- A curved bar that closes the notch of a disc-shaped padlock and slides round inside the body to open it.
- Datum: disc centre. Angles run anticlockwise from +x, with the notch at 90°; z = 0 is the middle of the thickness.
- Channel: 11.6 mm bore on a 25.5 mm radius. Its full bore runs from −83° to 119°, with ball-shaped ends beyond.
- On that radius the notch spans 67° to 113°. Shut, the tip must sit at least 3 mm in the far side; after a 60° clockwise slide the notch must be clear.
- It passes through staple eyes 13 mm inside.
- A steel drive plate, 2.28 mm thick, lies against the tail with its near face at z = −5.05 mm and its end at y = 12.3 mm. It has 3 mm holes at 17° and −16° on the same radius.
- Loads: 1,000 N outward at mid-notch; 500 N along the arc.
- Greased, indoors, handled daily.
- 2,000 a year.

I bend this from 7/16 inch mild steel rod, 11.1 mm, which leaves 0.25 mm a side in the channel for the scatter of bending. Over a 24 mm span the pull gives 6,000 N mm on a 135 mm³ section, or 45 MPa, so a ductile S235 is enough. Nickel plating keeps it clean in the hand.

The bar runs from −25° to 121°. The tip is then 3.7 mm inside the far horn, and after 60° its inner corner just clears the notch wall. In both positions the leading end goes only 0.9 mm into the channel's ball end. Both ends have a 0.5 mm chamfer.

A flat milled 0.5 mm deep at the tail seats the drive plate and stops at y = 12.5 mm. Two 3 mm holes take rivets. Their countersinks on the round side are 5.6 mm wide, so a 4.4 mm rivet head lies 0.6 mm below the crown and cannot rub in the channel.

The part in FreeCAD (millimetres):

```python
"""Shackle."""

import FreeCAD as App
import Part
from FreeCAD import Vector
from math import cos, radians, sin


def polar(r, angle):
    return (r * cos(radians(angle)), r * sin(radians(angle)))


BODY_R = 35.5
BAR_D = 11.112
SHACKLE_R = 25.5
TIP_CHAMFER = 0.5
TIP_A = 121
TAIL_A = -25
SEAT_Z = -5.05
SEAT_Y = 12.5
RIVET_AT = [polar(SHACKLE_R, a) for a in (17, -16)]
RIVET_HOLE = 3
RIVET_SINK = 5.6

section = Part.Face(Part.Wire(Part.makeCircle(BAR_D / 2, Vector(SHACKLE_R, 0, 0))))
section.rotate(Vector(0, 0, 0), Vector(1, 0, 0), 90)
shackle = section.revolve(Vector(0, 0, 0), Vector(0, 0, 1), TIP_A - TAIL_A)
shackle.rotate(Vector(0, 0, 0), Vector(0, 0, 1), TAIL_A)
tip_edges = [
    edge
    for face in shackle.Faces
    if isinstance(face.Surface, Part.Plane)
    for edge in face.Edges
]
shackle = shackle.makeChamfer(TIP_CHAMFER, tip_edges)

# seat and rivet holes
seat = Part.makeBox(
    BODY_R, BODY_R, BAR_D, Vector(0, SEAT_Y - BODY_R, SEAT_Z - BAR_D)
)
shackle = shackle.cut(seat)
down = Vector(0, 0, -1)
for x, y in RIVET_AT:
    top = Vector(x, y, BAR_D / 2)
    hole = Part.makeCylinder(RIVET_HOLE / 2, BAR_D, top, down)
    sink = Part.makeCone(RIVET_SINK / 2, 0, RIVET_SINK / 2, top, down)  # 90 degrees
    shackle = shackle.cut(hole.fuse(sink))

result = shackle
Part.show(result)
```
